Customers' fingers need a carrier on each of a gripper's three sliding jaws. The jaw offers a flat land 20 mm wide with two M6 threads 24 mm apart, each in a 10 mm sleeve that stands 2.8 mm proud; the land runs from 8 mm inside the inner thread to 31 mm outside it. Measured outward from that inner thread, fingers come with M6 screws at -10 mm on the centre line and at 35 mm, 12.5 to each side, and with 6 mm dowels at 12.5 mm, 11 to each side. A finger loads it with 1,736 N, 123.5 mm above the land. There is 40 mm of height, and mass matters because the robot carries it. We build 1,200 a year.

A finger's pull makes 1,736 × 123.5 = 214 Nm at the land, so the carrier is a solid block of C45, milled from flat bar in two set-ups and oiled.

It is 57 mm long, 37.5 mm wide and 25 mm high. That height sinks the M6 heads in 6.5 mm counterbores and leaves 15.5 mm of steel between these and the sleeves' seats. It also gives the finger screws 14 mm of thread and the dowels 12 mm of reamed hole.

Only the outer finger screws need the full width. From there the block tapers to 12.5 mm at the tip, which saves about 12 cm³, or 94 g. Two 10 mm seats, 3 mm deep, fit over the sleeves, so the sleeves locate the block and the screws only clamp. The land sets the limit: at full load its edge sees about 58 MPa, and to keep it shut the two screws have to clamp at least that hard. Over 604 mm² of contact that takes 35 kN, or 17.5 kN a screw. M6 screws of class 12.9, tightened to 17 Nm, give about 17 kN each, so the edge just starts to open at full load. The joint still holds, since tipping about the land's end pulls the inner screw with only 6.6 kN, but the screws must be of that class and torque.

The model, in FreeCAD:

```python
"""Intermediate jaw. x counts outward from its tip, with the sliding jaw's inner thread at x = 16; z counts up from the land."""

import FreeCAD as App
import Part
from FreeCAD import Vector
from math import radians, tan

EDGE = 0.3
LEAD = 0.5
JAW_R = 18
JAW_SCREW_X, JAW_SCREW_PITCH = 30, 24
JAW_SCREWS = (JAW_SCREW_X, JAW_SCREW_X + JAW_SCREW_PITCH)
JAW_M = 6
SLEEVE_D = 10
SLEEVE_SEAT = 3
BLOCK_R = 32
BLOCK_L, BLOCK_W, BLOCK_H = 57, 37.5, 25
BLOCK_TIP_W, BLOCK_TAPER_L, BLOCK_EDGE, BLOCK_CORNER = 12.5, 38.5, 0.4, 0.8
BLOCK_OUTLINE = [(0, -BLOCK_TIP_W / 2), (BLOCK_TAPER_L, -BLOCK_W / 2), (BLOCK_L, -BLOCK_W / 2),
                 (BLOCK_L, BLOCK_W / 2), (BLOCK_TAPER_L, BLOCK_W / 2), (0, BLOCK_TIP_W / 2)]
BLOCK_SCREWS = tuple(x + JAW_R - BLOCK_R for x in JAW_SCREWS)
BLOCK_CBORE_D, BLOCK_CBORE = 11, 6.5
FINGER_M, FINGER_THREAD = 6, 14  # depth
FINGER_SCREWS = ((6, 0), (51, -12.5), (51, 12.5))
FINGER_DOWEL_D, FINGER_DOWEL_DEPTH = 6, 12  # H7, for ISO 2338 dowels
FINGER_DOWELS = ((28.5, -11), (28.5, 11))
PITCH = {2.5: 0.45, 3: 0.5, 5: 0.8, 6: 1, 8: 1.25, 10: 1.5}
CORE = {2.5: 2.05, 3: 2.5, 5: 4.2, 6: 5, 8: 6.8, 10: 8.5}
CLEARANCE = {3: 3.4, 5: 5.5, 6: 6.6}
DRILL_POINT = 118


def above(z, points, shape):
    return [shape.translated(Vector(x, y, z)) for x, y in points]


def below(z, points, shape):
    turned = shape.rotated(Vector(0, 0, 0), Vector(1, 0, 0), 180)
    return [turned.translated(Vector(x, y, z)) for x, y in points]


def point_length(d):
    return d / 2 / tan(radians(DRILL_POINT / 2))


def hole(d, depth, lead=0, flat=False):
    """A drilled hole that runs down from z = 0, with a lead-in at its mouth."""
    shape = Part.makeCylinder(d / 2, depth - lead, Vector(0, 0, -depth))
    if lead:
        shape = shape.fuse(Part.makeCone(d / 2, d / 2 + lead, lead, Vector(0, 0, -lead)))
    if not flat:
        point = point_length(d)
        shape = shape.fuse(Part.makeCone(0, d / 2, point, Vector(0, 0, -depth - point)))
    return shape.removeSplitter()


def core_depth(m, thread):
    return thread + 2 * PITCH[m]


def tapped(m, thread, lead=EDGE):
    """A tapped hole: the thread at its major diameter, and the core hole beyond it."""
    return hole(m, thread, lead, flat=True).fuse(hole(CORE[m], core_depth(m, thread))).removeSplitter()


outline = Part.makePolygon([Vector(x, y, 0) for x, y in BLOCK_OUTLINE + BLOCK_OUTLINE[:1]])
part = Part.Face(outline).extrude(Vector(0, 0, BLOCK_H))
corners = [e for e in part.Edges
           if abs(e.CenterOfMass.z - BLOCK_H / 2) < 1e-3
           and (abs(e.CenterOfMass.x) < 1e-3 or abs(e.CenterOfMass.x - BLOCK_L) < 1e-3)]
part = part.makeFillet(BLOCK_CORNER, corners)
rims = [e for e in part.Edges
        if abs(e.CenterOfMass.z) < 1e-3 or abs(e.CenterOfMass.z - BLOCK_H) < 1e-3]
part = part.makeChamfer(BLOCK_EDGE, rims)

screw_points = [(x, 0) for x in BLOCK_SCREWS]
screw_hole = hole(BLOCK_CBORE_D, BLOCK_CBORE, EDGE, flat=True).fuse(hole(CLEARANCE[JAW_M], BLOCK_H)).removeSplitter()
cuts = above(BLOCK_H, screw_points, screw_hole)
cuts += below(0, screw_points, hole(SLEEVE_D, SLEEVE_SEAT, EDGE, flat=True))
cuts += above(BLOCK_H, FINGER_SCREWS, tapped(FINGER_M, FINGER_THREAD))
cuts += above(BLOCK_H, FINGER_DOWELS, hole(FINGER_DOWEL_D, FINGER_DOWEL_DEPTH, LEAD))
for tool in cuts:
    part = part.cut(tool)

result = part.removeSplitter()
Part.show(result)
```
